Three AA cells lie side by side in the back of a round toy remote, behind this door. Datum: the remote's axis and the outer face of its back; z runs inward, mm.
- Recess: 57.2 along X, 44.7 along Y, 1.5 deep, its corners cut by a circle of 33.65 radius. A round-ended branch 6.3 wide and 3 deep leads to (0, 27).
- Cells begin at z = 1.75, the folds of their spring contacts at z = 1.6.
- The wall along the −Y edge, y = −22.2 to −23.5, has openings at x = ±8, each 4.5 wide, from z = 1.3 inward.
- At (0, 27) an M2 insert starts at z = 6.4. Its screw has a head 3.5 x 1.3 and a neck 1.4 thick and 5 long; a 3.4 mm washer can be pushed onto the neck.
- Opens only with a screwdriver, and the screw stays on the door.
- Flush outside. 100,000 a year.

One screw is enough if the opposite edge hooks in. Two tabs, 4 mm wide and 1.2 mm thick, reach 1.15 mm past the door's edge into the wall's openings. The door is tilted in, tabs first, and swung shut.

The plate is 1.5 mm thick to lie flush, and 0.15 to 0.2 mm smaller than the recess all round. That leaves 0.25 mm to the largest cells and 0.1 mm to the contacts' folds.

At the screw a round boss doubles the thickness to 3 mm. From outside, a 3.7 mm well 1.6 mm deep sinks the head below the surface and leaves 1.4 mm of plastic under it. The hole below is 2.2 mm, so the thread passes through but the washer on the neck can't come back. The screw then turns and slides freely and never leaves the door.

It is an ABS moulding, parted at the inner face. Tabs and boss rise from that face, so nothing needs a slide.

CAD program (CadQuery, mm):

```python
"""Battery door. Z runs inward, with the outer face of the remote's back at z = -29."""

import cadquery as cq

WALL = 1.2
DRAFT = 0.7
WELL_D = 3.7
BACK_Z = -29
REMOTE_WALL = 1.5
BAY_Y = 22.2
BAY_R = 33.5
BAY_WALL = 1.3
CONTACT_X = 28
DOOR_Z, DOOR_SCREW, DOOR_TAB_X, DOOR_TAB_W = BACK_Z + REMOTE_WALL, (0, 27), 8, 4
DOOR_THREAD = (2, 3)
DOOR_HEAD_Z = DOOR_Z + 0.1
DOOR_BOSS_D = 6
LEAD_Y = -(BAY_Y + BAY_WALL)


def pins(places, d, z0, z1):
    """Parallel pins or holes along Z."""
    return cq.Workplane("XY", origin=(0, 0, z0)).pushPoints(places).circle(d / 2).extrude(z1 - z0)


def chord(r, length, width, z0, z1):
    """What a circle about the remote's axis and a rectangle share, drafted from z0 down to z1."""
    plane = cq.Plane(origin=(0, 0, z0), xDir=(1, 0, 0), normal=(0, 0, -1))
    disc = cq.Workplane(plane).circle(r).extrude(z0 - z1, taper=DRAFT)
    block = cq.Workplane(plane).rect(length, width).extrude(z0 - z1, taper=DRAFT)
    return disc.intersect(block)


def door_tongue(z0, z1):
    x, y = DOOR_SCREW
    return (
        cq.Workplane("XY", origin=(x, (y + BAY_Y) / 2, z0))
        .slot2D(y - BAY_Y + DOOR_BOSS_D, DOOR_BOSS_D, 90)
        .extrude(z1 - z0)
    )


seat = DOOR_Z + REMOTE_WALL
tab_y0, tab_y1 = LEAD_Y + 0.2, -BAY_Y + 1.6
tabs = (
    cq.Workplane("XY", origin=(0, (tab_y0 + tab_y1) / 2, DOOR_Z))
    .pushPoints([(-DOOR_TAB_X, 0), (DOOR_TAB_X, 0)])
    .rect(DOOR_TAB_W, tab_y1 - tab_y0)
    .extrude(WALL)
)

door = (
    chord(BAY_R - 0.05, 2 * (CONTACT_X + 0.4), 2 * (BAY_Y - 0.05), DOOR_Z, BACK_Z)
    .union(door_tongue(BACK_Z, DOOR_Z))
    .union(pins([DOOR_SCREW], DOOR_BOSS_D, DOOR_Z, seat), clean=False)
    .cut(pins([DOOR_SCREW], WELL_D, BACK_Z, DOOR_HEAD_Z), clean=False)
    .cut(pins([DOOR_SCREW], DOOR_THREAD[0] + 0.2, DOOR_Z, seat), clean=False)
    .union(tabs, clean=False)
)

result = door
```
